Inside each bottom roller of a crawler track, two 6205 ball bearings sit on a fixed axle of 24.98 mm diameter. Something has to keep their inner rings apart: the facing sides of the rings are 76 mm from each other. The inner rings measure 25 mm in the bore and 33.6 mm outside, and the seals and outer rings next to them must not be touched. The roller turns round this space with a bore of 45 mm. Axial load comes through the rings when the track slews. Six rollers per machine make 360 a year.

A plain spacer is enough, so I saw it from precision steel tube instead of turning it. The tube is 32 mm outside with a 3 mm wall, in S235.

Its 26 mm bore slips over the axle with 0.5 mm to spare all round, so it needs no fit there. The outside stays inside the 33.6 mm ring, so the end face presses on the inner ring alone. It also leaves 6.5 mm to the turning roller.

The one size that matters is the length, 76 mm, with square ends. If it is short, side load pushes the rings together and loads the balls; if it is long, the bearings no longer fit between their neighbours. Zinc plating keeps rust out of the bearings.

The part in CadQuery (millimetres):

```python
"""Roller tube."""

import cadquery as cq

FRAME_IN = 63
BEARING, SEAL = (25, 52, 15), (32, 52, 7)  # 6205-2RS with C3 clearance, behind a lip seal
SPACER_L, BEARING_TUBE_WALL = 10, 3  # spacers and a tube hold the inner rings in place

gap = FRAME_IN

tube = (
    cq.Workplane("XY")
    .circle(SEAL[0] / 2)
    .circle(SEAL[0] / 2 - BEARING_TUBE_WALL)
    .extrude(gap - SPACER_L - BEARING[2], both=True)
)

result = tube
```
